This housing joins the two end castings of a servo motor and holds its steel stator stack against 11.3 Nm, with the metal at up to 100 °C; 10,000 are needed a year. Measured from its front joint face, the ends stand 140 mm apart and have centring bores of 76.8 mm, 4.8 mm deep, each sealed by a 74 x 1.5 mm O-ring; M4 tie screws pass at ±35.5 by ±22 mm from the axis, and a 2.5 mm dowel enters each end 22 mm aside and 36.5 mm below. The stack, 72.07 to 72.16 mm across, enters from the rear and lies from 36 to 116 mm, with a pocket for a 4 mm locking pin underneath at 46.25 mm, while M6 screw heads on a 95 mm circle must be reached along the outside and a 75 x 42 x 0.5 mm plate lies flush on one side.

Everything that runs the full length is the same in every cross-section, so I extrude it in 6063-T6: the corner channels for the M6 heads, 4.5 mm ports for the tie screws and 3 mm ports for the dowels. The thinnest metal between a tie port and the stack is 3.5 mm.

The raw bore is 70.5 mm. Turning it to 72 mm from the rear leaves a 0.75 mm shoulder at 36 mm, which stops the stack. With the seat held to 71.97 to 72.00 mm, the interference is 0.07 to 0.19 mm. Heating to 100 °C takes 72 × 11e-6 × 80 = 0.063 mm of that, so a hole underneath takes the locking pin as a second hold.

Each end is turned to a spigot of 76.76 mm, 4.5 mm long. Its groove, 74.4 mm at the root, squeezes the O-ring by 20%. A recess of 78 x 45 mm, 0.5 mm deep, takes the plate.

CAD program (FreeCAD, mm):

```python
"""Stator housing, built along Z from its front joint face, with Y up.

The stations (_Z) count from the motor's flange face, 10 mm ahead of that joint face.
"""

import math

import FreeCAD as App
import Part
from FreeCAD import Vector

BODY = 82
HALF = BODY / 2
CHANNEL, CHANNEL_R, EDGE_R = 26.6, 6, 1
JOINT_Z = 10  # front shield to stator housing
SEAM_Z = 150
TIE_X, TIE_Y = 35.5, 22
PORT_D, PORT_X, PORT_Y = 3, 22, 36.5  # dowel ports, near the ends of the upper and lower lobes
CLEAR = {2.5: 2.7, 3: 3.4, 4: 4.5}
RABBET_D = 76.8
SPIGOT_D, SPIGOT_L = RABBET_D - 0.04, 4.5
ORING_ROOT = 74.4
ORING_GROOVE = 2
ORING_AT = 2.1
SHEET_T = 0.5
STACK_Z = 46
STATOR_SEAT = 72
RAW_BORE = 70.5
PIN_D = 4
PIN_SINK = 4.6
PIN_FLOOR = 34.5
PIN_PACK = range(16, 25)  # sheets turned by 240 degrees, whose notches make the pin's pocket
PIN_Z = STACK_Z + (PIN_PACK.start + PIN_PACK.stop) / 2 * SHEET_T
RECESS_L, RECESS_H, RECESS_DEPTH, RECESS_R, LABEL_Z = 78, 45, 0.5, 2.5, 53.5


def four(x, y):
    return [(x, y), (-x, y), (-x, -y), (x, -y)]


def spigot_contour(face, way):
    """From the tip of a spigot to its shoulder."""
    return [(SPIGOT_D - 0.8, face + way * SPIGOT_L), (SPIGOT_D, face + way * (SPIGOT_L - 0.4)), (SPIGOT_D, face)]


HOUSING_L = SEAM_Z - JOINT_Z
SPIGOTS = [(0, -1), (HOUSING_L, 1)]
HOUSING_BORE = [(STATOR_SEAT + 0.8, HOUSING_L + SPIGOT_L), (STATOR_SEAT, HOUSING_L + SPIGOT_L - 1), (STATOR_SEAT, STACK_Z - JOINT_Z),
                (RAW_BORE, STACK_Z - JOINT_Z)]
TIES, PORTS = four(TIE_X, TIE_Y), four(PORT_X, PORT_Y)
TURN = (Vector(0, 0, 0), Vector(0, 0, 1), 360)


def section(contour, solid=True):
    """The half section of a turned contour; solid closes it on the axis."""
    points = [Vector(d / 2, 0, z) for d, z in contour]
    if solid:
        points = [Vector(0, 0, points[0].z), *points, Vector(0, 0, points[-1].z)]
    return Part.Face(Part.makePolygon(points + points[:1]))


def ring(inner, outer, z0, z1):
    return section([(inner, z0), (outer, z0), (outer, z1), (inner, z1)], solid=False)


def rounded(corners):
    """A right-angled polygon of (x, y, corner radius)."""
    points = [Vector(x, y, 0) for x, y, r in corners]
    arcs = []
    for i, (x, y, r) in enumerate(corners):
        corner = points[i]
        back = (points[i - 1] - corner).normalize() * r
        ahead = (points[(i + 1) % len(points)] - corner).normalize() * r
        middle = corner + (back + ahead) * (1 - math.sqrt(0.5))
        arcs.append((corner + back, middle, corner + ahead))
    edges = []
    for i, arc in enumerate(arcs):
        edges.append(Part.LineSegment(arcs[i - 1][2], arc[0]).toShape())
        edges.append(Part.Arc(*arc).toShape())
    return Part.Face(Part.Wire(edges))


def all_round(quarter):
    """Corners of the first quadrant, anticlockwise, and their mirror images."""
    upper = quarter + [(-x, y, r) for x, y, r in reversed(quarter)]
    return upper + [(-x, -y, r) for x, y, r in upper]


def oring_groove(face, way):
    return [face + way * ORING_AT + side * ORING_GROOVE / 2 for side in (-1, 1)]


BODY_CORNERS = all_round([(HALF, CHANNEL, EDGE_R), (CHANNEL, CHANNEL, CHANNEL_R), (CHANNEL, HALF, EDGE_R)])

housing = rounded(BODY_CORNERS).extrude(Vector(0, 0, HOUSING_L))
for x, y in TIES:  # tie screw ports
    housing = housing.cut(Part.makeCylinder(CLEAR[4] / 2, HOUSING_L, Vector(x, y, 0)))
for x, y in PORTS:
    housing = housing.cut(Part.makeCylinder(PORT_D / 2, HOUSING_L, Vector(x, y, 0)))

for face, way in SPIGOTS:
    housing = housing.fuse(section(spigot_contour(face, way)).revolve(*TURN))
    housing = housing.cut(ring(ORING_ROOT, RABBET_D, *oring_groove(face, way)).revolve(*TURN))
housing = housing.removeSplitter()

housing = housing.cut(Part.makeCylinder(RAW_BORE / 2, HOUSING_L + 2 * SPIGOT_L, Vector(0, 0, -SPIGOT_L)))
housing = housing.cut(section(HOUSING_BORE).revolve(*TURN))

recess = Part.makeBox(RECESS_DEPTH, RECESS_H, RECESS_L, Vector(-HALF, -RECESS_H / 2, LABEL_Z - JOINT_Z - RECESS_L / 2))
recess = recess.makeFillet(RECESS_R, [e for e in recess.Edges if e.BoundBox.XLength > RECESS_DEPTH / 2])
housing = housing.cut(recess)

# reamed for the stator pin, in the underside
pin_at, inward = Vector(0, -HALF, PIN_Z - JOINT_Z), Vector(0, 1, 0)
housing = housing.cut(Part.makeCylinder(PIN_D / 2, HALF - PIN_FLOOR, pin_at, inward))
housing = housing.cut(Part.makeCone(PIN_SINK / 2, PIN_D / 2, (PIN_SINK - PIN_D) / 2, pin_at, inward))

result = housing.removeSplitter()
Part.show(result)
```
